- Purpose: guide an electronics tray in a sealed tube, and carry heat from the tray and the upper board to the tube's wall. Allow 5 W a side. One on each side.
- Datum: the tube's axis, with x sideways and z up; lengths from the middle of the part.
- Tube bore radius 44 mm. The assembly slides in endwise.
- The tray's underside is at z = -1.9 and its edge at x = 38. An M3 screw from below goes into it at x = 33, length 0. It also clamps a strap foot that must lie 1.8 mm below the tray.
- A lower board lies at z = 4.1 to 5.7, with its edge at x = 41.
- The upper board's underside is at z = 17.7, its edge at x = 36. A soft heat pad 8.5 x 42 mm and 1.5 mm thick goes under it, squeezed by 0.3 mm.
- Spacers 5.5 mm across stand at x = 32.5, 25 mm either way along.
- 8,000 a year.

The section is the same all along, so I extrude it in 6063-T6 and saw it to 62 mm. Its back follows the tube's curve at a radius of 43.8 mm, is 1.8 mm thick and 33 mm high. That leaves 0.2 mm for sliding. It also leaves an air film: over about 2,100 mm² it costs 3.7 K/W, or 18 K at 5 W if the rail touches nowhere.

Two ledges reach inward. The lower one lies under the tray and is 1.8 mm thick, as the strap's foot asks. The upper one has its top at z = 16.5, so the pad above it is squeezed to 1.2 mm. The lower board's edge passes between them with 0.6 mm to the curved back.

Two 5.7 mm holes let the spacers through the upper ledge, and one of 3.4 mm takes the strap's screw. They lie symmetrically along the length, so the same piece turned round fits the other side.

The part in FreeCAD (millimetres):

```python
"""Heat rail."""

import math
import FreeCAD as App
import Part
from FreeCAD import Vector

SIDES = (1, -1)


def both(*points):
    """Each point, and its twin across the centre plane."""
    return [(side * x, *rest) for x, *rest in points for side in SIDES]


M3_CLEAR = 3.4
HULL_BORE_R = 44
TRAY_T = 1.9
BOARD_T = 1.6
BOARD_Y = 142
BOARD_HOLES = both((32.5, -36), (32.5, 14))
STANDOFF_L = 6
SPACER_D = 5.5
SPACER_L = 12
RAIL_Y, RAIL_L, RAIL_T, RAIL_PLAY, RAIL_CORNER = 131, 62, 1.8, 0.2, 0.5  # the rails guide the tray in the tube, and give it the boards' heat
LEDGE_X, RAIL_PAD, RAIL_PAD_SQUEEZE = (29.5, 27.5), (8.5, 42, 1.5), 0.3  # one ledge lies under the tray, and one under the main board
STRAP_SCREW_X = 33


def peg(at, d, start, end):
    """An upright round of diameter d from height start to height end."""
    return Part.makeCylinder(d / 2, abs(end - start), Vector(*at, start), Vector(0, 0, end - start))


STANDOFFS = [(x, BOARD_Y + y) for x, y in BOARD_HOLES]
DRIVE_BOARD_Z = STANDOFF_L - TRAY_T
MAIN_BOARD_Z = DRIVE_BOARD_Z + BOARD_T + SPACER_L
RAIL_H = 2 * (MAIN_BOARD_Z - RAIL_PAD[2] + RAIL_PAD_SQUEEZE)
# place, height of the ledge's top, diameter
RAIL_HOLES = [((STRAP_SCREW_X, 0), -TRAY_T, M3_CLEAR), *(((x, y - RAIL_Y), RAIL_H / 2, SPACER_D + 0.2) for x, y in STANDOFFS if x > 0)]


def rail_section():
    """A strip of the tube's own curve, with its two ledges."""
    r = HULL_BORE_R - RAIL_PLAY
    top = RAIL_H / 2

    def point(x, z):
        return Vector(x, -RAIL_L / 2, z)

    def on_arc(radius, z):
        return point(math.sqrt(radius**2 - z**2), z)

    def arc(radius, z1, z2):
        return Part.Arc(on_arc(radius, z1), on_arc(radius, (z1 + z2) / 2), on_arc(radius, z2)).toShape()

    def lines(*points):
        return [Part.LineSegment(a, b).toShape() for a, b in zip(points, points[1:])]

    inner = r - RAIL_T
    tray_x, board_x = LEDGE_X
    edges = [
        arc(r, -top, top),
        *lines(on_arc(r, top), point(board_x, top), point(board_x, top - RAIL_T), on_arc(inner, top - RAIL_T)),
        arc(inner, top - RAIL_T, -TRAY_T),
        *lines(on_arc(inner, -TRAY_T), point(tray_x, -TRAY_T), point(tray_x, -TRAY_T - RAIL_T), on_arc(inner, -TRAY_T - RAIL_T)),
        arc(inner, -TRAY_T - RAIL_T, -top),
        *lines(on_arc(inner, -top), on_arc(r, -top)),
    ]
    return Part.Face(Part.Wire(edges))


rail = rail_section().extrude(Vector(0, RAIL_L, 0))
# every corner of the section is an edge along the rail
rail = rail.makeFillet(RAIL_CORNER, [e for e in rail.Edges if e.BoundBox.YLength > RAIL_L / 2])
rail = rail.cut([peg(at, d, z + 1, z - RAIL_T - 0.5) for at, z, d in RAIL_HOLES])

result = rail
Part.show(result)
```
